The camera of a drone's gimbal rides in this cradle, which a servo tilts 30° up and 60° down.

Origin: the tilt axis, at the craft's midplane; right, as seen from ahead, is +x.

- Camera: 59 wide, 41 high, 21 deep, 100 g, tied by its own 25 mm strap. Balance it on the axis.
- Ears of the yoke: inner faces at x = ±40.7.
- Right: a one-armed servo horn, 1.5 mm thick, inner face at x = 37. The arm is 4 mm wide and reaches 15 mm down. Its hub, 7.4 mm across, runs out to x = 40.1. The servo's collar, 11.6 mm across, ends at x = 40.5. An M2 screw from inside enters the servo on the axis, driven from the left with a 1.5 mm key.
- Left: an M3 pivot screw on the axis.
- Behind: screw heads 26 mm from the axis. At x = ±40.2 the roots of the ears come nearer: 24.3 mm behind the axis, from its level down to 9 mm below it.

The servo stalls at 0.18 N m; a hard landing puts 40 N on the floor. 6,000 a year.

Balance sets the height: with the floor 21 mm below the axis, the middle of a 41 mm camera lies 0.5 mm from it, so the servo hardly works to hold it.

The cradle is a U of moulded PC-ABS, 80.4 mm wide, which leaves 0.5 mm to each ear and 0.3 mm to the servo's collar, and 14 mm deep. Its lowest corner swings at 25 mm, inside the 26 mm to the screw heads. The ears' roots are nearer, but at 60° down the corner reaches only 23.8 mm back, which leaves 0.5 mm; near 66° it would strike them. The 3.5 mm floor has two slots of 44 x 2 mm; the strap goes down one and up the other. Between them they leave 10 mm of width, and 40 N spread under the camera gives near 30 MPa.

The right cheek is 4.4 mm thick, because the horn lies in a pocket 3.2 mm deep. The arm drives the pocket's walls, and the M2 screw only holds it in.

The 3 mm left cheek takes an M3 brass insert. The 1.5 mm key passes through it, so the servo's screw goes in before the pivot.

CAD program (CadQuery, mm):

```python
"""Cradle. The tilt axis runs along x at y = -64.5, z = 47.5; the craft's nose points to -y, and z is up.
The camera stands on its floor. The camera's 25 mm hook-and-loop strap goes round it, down one slot and up the other,
and keeps it from tipping and sliding."""

import math
import cadquery as cq

FINE_DRAFT = 0.6
GIMBAL_Z, TILT_Y = 47.5, -64.5
CRADLE_X, CRADLE_D, CRADLE_FLOOR, CHEEK_T, CRADLE_CUT = 40.2, 14, (23, 26.5), (3, 4.4), 4
STRAP_SLOT, STRAP_SLOT_Y, CRADLE_EDGE = (44, 2), 3, 1.8
INSERT_D = 4
TILT_SERVO = dict(length=22.8, width=12.2, up=6.8, down=15.9, ear=2.5, pitch=27.8, axis=6.1, collar=11.6, collar_h=4, spline=4.8, teeth=21, spline_h=3, screw=2)
TILT_SERVO_X = 51.3  # underside of its ears
HORN_WEB = 0.5
HORN_WALL = 1.3
HORN_REACH = (11, 15)


def tan(degrees):
    return math.tan(math.radians(degrees))


def servo_top(servo):
    return servo["up"] + servo["collar_h"] + servo["spline_h"]


def pin_x(at, d, x0, x1):
    return cq.Workplane("YZ", origin=(x0, *at)).circle(d / 2).extrude(x1 - x0)


def horn_outline(plane, servo, reach, depth, play=0):
    """A hub with one arm along x."""
    width = 4 + 2 * play
    return (
        cq.Workplane(plane)
        .circle(servo["spline"] / 2 + HORN_WALL + play)
        .extrude(depth)
        .pushPoints([(reach / 2 - 1, 0)])
        .slot2D(reach - 2 + width, width)
        .extrude(depth)
    )


def horn_pocket():
    """In the cradle's right cheek"""
    x = TILT_SERVO_X - servo_top(TILT_SERVO) - HORN_WEB
    floor = cq.Plane(origin=(x, TILT_Y, GIMBAL_Z), xDir=(0, 0, -1), normal=(-1, 0, 0))
    return horn_outline(floor, TILT_SERVO, HORN_REACH[1], -5, 0.1)


def strap_slot(y):
    length, width = STRAP_SLOT
    z0, z1 = CRADLE_FLOOR[0] - 1, CRADLE_FLOOR[1] + 1
    more = (z1 - z0) * tan(FINE_DRAFT)
    return (
        cq.Workplane("XY", origin=(0, y, z0))
        .rect(length, width)
        .workplane(offset=z1 - z0)
        .rect(length + 2 * more, width + 2 * more)
        .loft(ruled=True)
    )


(bottom, floor), left, right = CRADLE_FLOOR, CHEEK_T[0] - CRADLE_X, CRADLE_X - CHEEK_T[1]
top, slant = GIMBAL_Z + CRADLE_D / 2, (GIMBAL_Z - floor) * tan(FINE_DRAFT)
half = CRADLE_D / 2
side = [(half - CRADLE_EDGE, bottom), (half, bottom + CRADLE_EDGE), (half - 0.4, GIMBAL_Z)]

side_profile = (
    cq.Workplane("YZ")
    .polyline([(TILT_Y - u, z) for u, z in side[::-1]] + [(TILT_Y + u, z) for u, z in side])
    .threePointArc((TILT_Y, GIMBAL_Z + half - 0.6), (TILT_Y - side[2][0], GIMBAL_Z))
    .close()
    .extrude(CRADLE_X + 1, both=True)
)

cradle = (
    cq.Workplane("XZ")
    .polyline([
        (-CRADLE_X, top), (-CRADLE_X, bottom), (CRADLE_X - CRADLE_CUT, bottom), (CRADLE_X, bottom + CRADLE_CUT), (CRADLE_X, top), (right + 0.07, top),
        (right - slant, floor + CRADLE_CUT / 2), (right - slant - CRADLE_CUT / 2, floor), (left + slant, floor), (left - 0.07, top),
    ])
    .close()
    .extrude(-TILT_Y + CRADLE_D)
    .intersect(side_profile)
    .cut(strap_slot(TILT_Y - STRAP_SLOT_Y))
    .cut(strap_slot(TILT_Y + STRAP_SLOT_Y))
    .cut(horn_pocket())
    .cut(pin_x((TILT_Y, GIMBAL_Z), 2.2, right - 1, CRADLE_X))
    .cut(pin_x((TILT_Y, GIMBAL_Z), INSERT_D, -CRADLE_X - 1, left + 1))
)

result = cradle
```
